Seven 0.5 l bottles, 64 mm across and 200 mm tall, ride upright in holes in a 4.76 mm deck lid, one in the middle and six on a 108 mm radius round it, the first straight along the vehicle. The part wanted here hangs under the lid, carries the bottles' feet (about 4 kg in all) and catches drips and spills above live electrics. A gripper takes the bottles by the neck from above, so well over half of each must stand clear of the lid. From the middle hole, a frame rail limits the room to 139 mm sideways, and the shell's rim to 177 mm lengthways. A drain fitting with a 16 mm thread and a 24 mm flange goes through the floor, and separate plates will close the two sideways ends.

Spilled drink must be held and led away, so this is a pan, not a rack. Laser-cut 5052-H32 sheet, 1.9 mm thick, bends without cracking, resists drinks and takes a TIG seam at the end plates.

Four bends make a hat section: a floor 70 mm below the lid, two walls 300 mm apart outside, and 22 mm lips that lie against the lid. A bottle then stands 73 mm deep, counting the lid, and 127 mm proud for the gripper. The lips end 172 mm from the middle, inside the rim. The length of 274 mm leaves 2 mm to the rail.

Each lip has two 5.5 mm holes for M4 screws from below. The 16.5 mm drain hole is in a corner, 128 mm along and 115 mm across, where no bottle's foot covers it. The floor is level, so a thin film stays behind and has to be wiped out.

The model, in build123d:

```python
"""Bottle tray. A hat section under the lid's holes, on which the bottles stand"""

from typing import NamedTuple
from build123d import *

NEST_AT = (352, 70)
TRAY = (300, 274, 70)
TRAY_T = 1.9
TRAY_LIP = 22
DRAIN_AT = (480, 185)
DRAIN_D = 16
PITCH = {2.5: 0.45, 3: 0.5, 4: 0.7, 5: 0.8, 6: 1, 8: 1.25, 12: 1.75}
TAP_DRILL = {2.5: 2.05, 3: 2.5, 4: 3.3, 5: 4.2, 6: 5, 8: 6.8, 12: 10.2}
UP, DOWN = (0, 0, 1), (0, 0, -1)


class Holes(NamedTuple):
    """Like holes, from the points at which the tool enters. kind: drill, flat (a counterbore), ream or tap."""

    name: str
    at: list
    along: tuple
    d: float
    depth: float
    kind: str = "drill"
    blind: bool = False


def corners(length, width):
    return [(x * length / 2, y * width / 2) for x in (-1, 1) for y in (-1, 1)]


def at_height(points, z):
    return [(x, y, z) for x, y in points]


def contour(*points):
    """A closed half section as (radius, z), from (diameter, z) or (diameter, z, chamfer)."""
    plain, out = [Vector(p[0] / 2, p[1]) for p in points], []
    for k, (p, here) in enumerate(zip(points, plain)):
        beside = (plain[k - 1], plain[(k + 1) % len(plain)])
        out += [here + (other - here).normalized() * p[2] for other in beside] if len(p) > 2 else [here]
    return [(v.X, v.Y) for v in out]


def outline(points, plane=Plane.XY):
    with BuildSketch(plane) as sketch:
        with BuildLine():
            Polyline(*points, close=True)
        make_face()
    return sketch.sketch


def turn(section, mode=Mode.ADD):
    revolve(outline(section, Plane.XZ), Axis.Z, mode=mode)


def turned(section):
    with BuildPart() as part:
        turn(section)
    return part.part


def drill(*patterns):
    for h in patterns:
        steps = [(0, 0), (h.d, 0), (h.d, h.depth), (0, h.depth)]
        if h.blind and h.kind == "drill":
            steps[3] = (0, h.depth + 0.3 * h.d)
        elif h.blind:
            core, more = (TAP_DRILL[h.d], 2 * PITCH[h.d]) if h.kind == "tap" else (h.d - 0.2, 0.5)
            steps[3:] = [(core, h.depth), (core, h.depth + more), (0, h.depth + more + 0.3 * core)]
        tool = turned(contour(*steps))
        with Locations(*[Plane(p, z_dir=h.along) for p in h.at]):
            add(tool, mode=Mode.SUBTRACT)


SKIN_BEND = 2.5
TRAY_DRAIN = (DRAIN_AT[0] - NEST_AT[0], DRAIN_AT[1] - NEST_AT[1])
TRAY_SCREWS = corners(TRAY[0] + TRAY_LIP + 4, TRAY[1] - 60)

half, depth, lip, t = TRAY[0] / 2, TRAY[2], TRAY[0] / 2 + TRAY_LIP, TRAY_T
with BuildPart() as part:
    with BuildSketch(Plane.XZ) as section:
        Polygon((0, -depth), (half, -depth), (half, -t), (lip, -t), (lip, 0), (half - t, 0), (half - t, t - depth), (0, t - depth), align=None)
        for corner, radius in (((half, -t), SKIN_BEND), ((half - t, t - depth), SKIN_BEND), ((half, -depth), SKIN_BEND + t), ((half - t, 0), SKIN_BEND + t)):
            fillet(section.vertices().sort_by_distance(corner)[0], radius)
    extrude(amount=TRAY[1] / 2, both=True)
    mirror(about=Plane.YZ)
    drill(Holes("screws", at_height(TRAY_SCREWS, 0), DOWN, 5.5, t), Holes("drain", [(*TRAY_DRAIN, -depth)], UP, DRAIN_D + 0.5, t))

result = part.part
```
